Can you design the input pinion of a one-stage planetary reducer? The ratio should be about 5:1 with a fixed 46-tooth ring.

Datum is the front end of the motor shaft, which is solid and ground to 5.005 mm (+0/−0.005). Behind it, a bearing's face lies at −5.0 mm, and a fixed hole of 10 mm surrounds the shaft from there to −1.5 mm. Ahead, a fixed washer with a 9 mm hole lies at 1.8 to 2.1 mm. Three planets run from 2.3 to 8.3 mm on a 6.525 mm radius: 17 teeth, module 0.45, 20°, profile shift 0.15, tips 8.65 mm. The planet carrier turns at 8.5 mm.

The pinion must pass 0.77 N m in a knock without slipping on the shaft. It's greased for life. 50,000 a year.

Eleven teeth give 1 + 46/11 = 5.18:1. So few teeth would be undercut, so the profile is shifted by 0.41. The root is then 4.2 mm across, less than the shaft, and the teeth have to stand ahead of it. A hub 8.2 mm across and 6 mm long goes over the shaft.

The hub is wider than the 6.1 mm tips, and a hob would run into it. Metal injection moulding forms both at once in 16MnCr5, which is case-hardened for the flanks. The hub has 1° of draft.

The bore is ground to 4.99 mm, true to the teeth, for 0.015 mm of interference. Even at 0.006 mm it holds about 1.3 N m. The shaft stops on the bore's floor, 4.5 mm deep, which sets the position and keeps the hub 0.5 mm off the bearing. A 1.5 mm hole vents the bore. The 12.6 mm length ends 0.4 mm short of the carrier.

CAD program (CadQuery, mm):

```python
"""Sun gear. z = 0 is the hub's rear face; the shaft's front end, the brief's datum, is at z = 4.5, and +z runs toward the carrier."""

import math
import cadquery as cq

MOTOR_BORE = 5
PRESS = 0.01
LEAD_IN = 0.3  # chamfer at the bore's mouth
DRAFT = 1
MODULE = 0.45
PRESSURE_ANGLE = 20
THINNING = 0.04
SUN_Z = 11
SUN_SHIFT = 0.41
SUN_TIP = 6.1
SUN_L, SUN_HUB_D, SUN_HUB_L, SUN_SEAT_L, SUN_VENT = 12.6, 8.2, 6, 4.5, 1.5


def polar(radius, degrees):
    return radius * math.cos(math.radians(degrees)), radius * math.sin(math.radians(degrees))


def turned(*profile):
    """A solid of revolution about z, from the (diameter, z) corners of its section."""
    section = cq.Workplane("XZ").polyline([(d / 2, z) for d, z in profile]).close()
    return section.revolve(360, (0, 0, 0), (0, 1, 0))


def socket(d, floor, mouth):
    """The room of a bore from its floor to its chamfered mouth."""
    lead = math.copysign(LEAD_IN, mouth - floor)
    return turned((0, floor), (d, floor), (d, mouth - lead), (d + 2 * LEAD_IN, mouth), (0, mouth))


def gear(teeth, tip_d, length, shift=0, thinning=THINNING):
    """Involute teeth, the first on +x, rounded at the root."""
    pressure = math.radians(PRESSURE_ANGLE)
    base = MODULE * teeth / 2 * math.cos(pressure)
    root = MODULE * (teeth / 2 - 1.25 + shift)
    start = max(base, root)
    pitch = 360 / teeth

    def half_angle(radius):
        roll = math.acos(min(1, base / radius))
        half = (math.pi / 2 + 2 * shift * math.tan(pressure) - thinning / MODULE) / teeth
        return math.degrees(half + math.tan(pressure) - pressure - math.tan(roll) + roll)

    radii = [start + (tip_d / 2 - start) * (i / 5) ** 1.5 for i in range(6)]
    foot = half_angle(start)

    outline = cq.Workplane("XY").moveTo(*polar(root, -foot))
    for i in range(teeth):
        middle = i * pitch
        rising = [polar(r, middle - half_angle(r)) for r in radii]
        falling = [polar(r, middle + half_angle(r)) for r in reversed(radii)]
        outline = (
            outline.lineTo(*rising[0])
            .spline(rising[1:], includeCurrent=True)
            .threePointArc(polar(tip_d / 2, middle), falling[0])
            .spline(falling[1:], includeCurrent=True)
            .lineTo(*polar(root, middle + foot))
            .threePointArc(polar(root, middle + pitch / 2), polar(root, middle + pitch - foot))
        )

    return (
        outline.close()
        .extrude(length)
        .edges("|Z")
        .filter(lambda e: abs(math.hypot(e.Center().x, e.Center().y) - root) < 0.001)
        .fillet(0.25 * MODULE)
    )


stock = 0

# its hub is pressed over the motor shaft, down to the bore's floor
sun = (
    cq.Workplane("XY")
    .circle(SUN_HUB_D / 2)
    .extrude(SUN_HUB_L, taper=DRAFT)
    .union(gear(SUN_Z, SUN_TIP, SUN_L, shift=SUN_SHIFT))
    .cut(socket(MOTOR_BORE - PRESS - 2 * stock, SUN_SEAT_L, 0))
    .cut(cq.Workplane("XY").circle(SUN_VENT / 2).extrude(SUN_L))
)

result = sun
```
